Design the outer half of a rover's gearbox leg. One version must serve driven and idling legs: 8,000 a year, for dry indoor use.

Datum: pivot axis at x = 0, leg's inner face at z = 0.
- Inner half: meets yours at z = 10, with end radii of 20 mm (pivot) and 19 mm (axle, x = 46.5). It has 3.9 mm spigots with screw pilots at (-10.2, ±14.6) and a clearance hole at (66, 0), all for 2 x 10 screws.
- Gear pins: 2 mm, at x = 13 and 28, ending at z = 19.2. Their gears end at z = 17 and 16.5.
- Motor: on the pivot axis, standing on ledges in the inner half. Its front face is at z = 1, 15 mm along x and 20 mm along y; keep it seated.
- Encoder board: 1.2 mm thick and 12.4 mm wide at x = 0, outer face at z = 13.5, 2.2 mm holes at x = -11.5 and 0.
- Axle: 4 mm, in 8 x 4 mm bronze bushes. The inner one is centred at z = 3.6; you place the other.
- Wheel: centred at z = 39, with a recess 43 mm wide that is open up to z = 29.

The track pulls the wheel with up to 46 N.

The wheel overhangs the leg, so the outer bush should sit as far out as it can. I let the shell reach into the wheel's recess with a round nave, 37.2 mm at its root, ending at z = 27.5. The bush is then centred at z = 24 and carries 46 x 35.4 / 20.4, about 80 N. Kept inside a flat cover at z = 16, it would carry 131 N.

ABS, injection moulded, suits 8,000 shells with this much detail. Everything opens along z from the seam, so the mould needs no slides. The main walls are 2 mm, and the nave's side 2.8 mm, with 1 degree of draft. The bush seat has 0.08 mm of interference and a long lead-in.

Bosses support the gear pins' outer ends, and small raised pads outside keep material over the blind holes. The pad at x = 0 has no hole under it and only completes the row. Two posts, 3 mm at the tip, hold the motor down; they are slender and need a shock test. A boss and a stud carry the encoder board. On idling legs these features stay empty, which is cheaper than a second mould.

The model, in build123d:

```python
"""Outer shell."""

import math
from build123d import *

DRAFT = 1
FINE_DRAFT = 0.6  # ribs, bores and tall bosses
PILOT = {1.7: 1.35, 2: 1.6, 2.2: 1.8, 2.9: 2.3}  # holes for thread-forming screws
CLEAR = {1.7: 2, 2: 2.3, 2.2: 2.5, 2.9: 3.2}
MODULE = 0.5
STAGES = [(10, 42), (12, 48), (12, 62)]
CENTRES = [MODULE * (pinion + wheel) / 2 for pinion, wheel in STAGES]
GEAR_PIN_D, GEAR_PIN_L, GEAR_PIN_Z = 2, 18, 1.2
GEAR_PLAY = 0.2
FIRST_Z = 6.5
FIRST_L = 10.5
SECOND_Z = 5
SECOND_L = 11.5
LEG_L = sum(CENTRES)
LEG_T = 20
LEG_WALL = 2
LEG_EDGE_R = 1.2
LEG_SEAM = LEG_T / 2
ROOT_R, TIP_R = 20, 19
NAVE_D, NAVE_Z, NAVE_ROOM = 37.2, 27.5, 31.6  # the outer shell reaches into the wheel's dish
LUG_D, ROOT_LUG_R, ROOT_LUG_ANGLE, TIP_LUG_R = 6.6, 17.8, 125, 19.5
LEG_SCREW, LEG_SCREW_L, LEG_SCREW_SINK, LEG_SINK_D = 2, 10, 6.5, 4.2
SPIGOT_D, SPIGOT_H = 3.9, 1
PIN_BOSS_D, PIP_D, PIP_H = 5, 5.6, 1.5
BUSH_D, BUSH_L, BUSH_PRESS, BUSH_LEAD, BUSH_BOSS_D, BUSH_Z = 8, 4, 0.08, 1.1, 11.6, (1.6, 22)
MOTOR_Z = 1
MOTOR_POST_D = 3
MOTOR_POST_Y = 8.2
ENCODER_T = 1.2
ENCODER_Z = 13.5
ENCODER_SCREW_X = -11.5
PIN_X = [CENTRES[0], CENTRES[0] + CENTRES[1]]
ROOT_LUGS = [(ROOT_LUG_R * math.cos(math.radians(ROOT_LUG_ANGLE)), s * ROOT_LUG_R * math.sin(math.radians(ROOT_LUG_ANGLE))) for s in (1, -1)]
TIP_LUG = [(LEG_L + TIP_LUG_R, 0)]
AXLE_D = 4


def tan(degrees):
    return math.tan(math.radians(degrees))


def polar(r, degrees):
    return r * math.cos(math.radians(degrees)), r * math.sin(math.radians(degrees))


def post(d, z0, z1, at=((0, 0),), draft=DRAFT, mode=Mode.ADD):
    """Round bosses, d across at z0, that narrow toward z1 (or widen, with a negative draft)."""
    near, far = d / 2, d / 2 - abs(z1 - z0) * tan(draft)
    with Locations(*[(x, y, (z0 + z1) / 2) for x, y in at]):
        if draft:
            Cone(*((near, far) if z1 > z0 else (far, near)), abs(z1 - z0), mode=mode)
        else:
            Cylinder(near, abs(z1 - z0), mode=mode)


def bore(d, z0, z1, at=((0, 0),), draft=0):
    """Holes, d across at their mouth z0."""
    post(d, z0, z1, at, draft, Mode.SUBTRACT)


def lead_in(d, z, way, at=((0, 0),), size=0.3):
    """A chamfer at the mouth z of holes that run up (way 1) or down (way -1)."""
    bore(d + 2 * size, z, z + way * 2 * size, at, 45)


def slab(sketch, z0, z1, draft=DRAFT, mode=Mode.ADD):
    """A sketch, full size at z0, drawn to z1 with draft."""
    for face in sketch.faces():
        solid = extrude(face, abs(z1 - z0), dir=(0, 0, 1), taper=draft, mode=Mode.PRIVATE)
        add(Pos(0, 0, z0) * (solid if z1 > z0 else solid.mirror(Plane.XY)), mode=mode)


def leg_outline(inset=0):
    slope = math.degrees(math.acos((ROOT_R - TIP_R) / LEG_L))
    root, tip = polar(ROOT_R - inset, slope), polar(TIP_R - inset, slope)
    with BuildSketch() as shape:
        with BuildLine():
            ThreePointArc(root, (inset - ROOT_R, 0), (root[0], -root[1]))
            Line((root[0], -root[1]), (LEG_L + tip[0], -tip[1]))
            ThreePointArc((LEG_L + tip[0], -tip[1]), (LEG_L + TIP_R - inset, 0), (LEG_L + tip[0], tip[1]))
            Line((LEG_L + tip[0], tip[1]), root)
        make_face()
    return shape.sketch


def leg_tray(face_z):
    """Half a leg, from the seam to its face, with the three screw lugs."""
    way = 1 if face_z > LEG_SEAM else -1
    with BuildPart() as room:
        slab(leg_outline(LEG_WALL), LEG_SEAM, face_z - way * LEG_WALL)
        bore(LUG_D, LEG_SEAM, face_z, ROOT_LUGS + TIP_LUG, -DRAFT)
    with BuildPart() as tray:
        slab(leg_outline(), LEG_SEAM, face_z)
        fillet(tray.edges().group_by(Axis.Z)[-1 if way > 0 else 0], LEG_EDGE_R)
        post(LUG_D, LEG_SEAM, face_z, ROOT_LUGS + TIP_LUG)
        add(room.part, mode=Mode.SUBTRACT)
    return tray.part


def bush_seat(mouth, way):
    """A press seat for an axle bush, with a long lead-in."""
    bore(BUSH_D - BUSH_PRESS, mouth, mouth + way * BUSH_L, [(LEG_L, 0)])
    bore(BUSH_D - BUSH_PRESS + 2 * BUSH_LEAD * tan(15), mouth, mouth + way * 2 * BUSH_LEAD, [(LEG_L, 0)], 15)


ceiling, pins, bush_end = LEG_T - LEG_WALL, [(x, 0) for x in PIN_X], BUSH_Z[1] + BUSH_L
with BuildPart() as shell:
    add(leg_tray(LEG_T))
    post(PIP_D, LEG_T, LEG_T + PIP_H, [(ENCODER_SCREW_X, 0), (0, 0), *pins], 20)
    post(NAVE_D, ceiling, NAVE_Z, [(LEG_L, 0)])
    bore(NAVE_ROOM, ceiling, NAVE_Z - LEG_WALL, [(LEG_L, 0)], DRAFT)
    for x, end in zip(PIN_X, (FIRST_Z + FIRST_L, SECOND_Z + SECOND_L)):
        post(PIN_BOSS_D, ceiling, end + GEAR_PLAY, [(x, 0)])
        bore(GEAR_PIN_D + 0.05, LEG_SEAM, GEAR_PIN_Z + GEAR_PIN_L + 0.4, [(x, 0)])
        lead_in(GEAR_PIN_D, end + GEAR_PLAY, 1, [(x, 0)])
    post(BUSH_BOSS_D, NAVE_Z - LEG_WALL, BUSH_Z[1], [(LEG_L, 0)])
    bush_seat(BUSH_Z[1], 1)
    bore(AXLE_D + 0.6, bush_end, NAVE_Z, [(LEG_L, 0)], DRAFT)
    # Two posts keep the motor on its ledges; a boss and a stud carry the encoder board
    post(MOTOR_POST_D, MOTOR_Z, ceiling, [(0, MOTOR_POST_Y), (0, -MOTOR_POST_Y)], -FINE_DRAFT)
    post(4.4, ENCODER_Z, ceiling, [(ENCODER_SCREW_X, 0)], -DRAFT)
    bore(PILOT[2], ENCODER_Z, LEG_T - 0.5, [(ENCODER_SCREW_X, 0)], FINE_DRAFT)
    post(3.6, ENCODER_Z, ceiling, draft=-DRAFT)
    post(2, ENCODER_Z, ENCODER_Z - ENCODER_T - 0.3, draft=3)
    bore(SPIGOT_D + 0.15, LEG_SEAM, LEG_SEAM + SPIGOT_H + 0.2, ROOT_LUGS, 3)
    bore(LEG_SINK_D + 0.1, LEG_T, LEG_T - LEG_SCREW_SINK, ROOT_LUGS, FINE_DRAFT)
    bore(CLEAR[LEG_SCREW], LEG_SEAM, LEG_T, ROOT_LUGS)
    bore(PILOT[LEG_SCREW], LEG_SEAM, LEG_SCREW_SINK + LEG_SCREW_L + 1, TIP_LUG, FINE_DRAFT)

result = shell.part
```
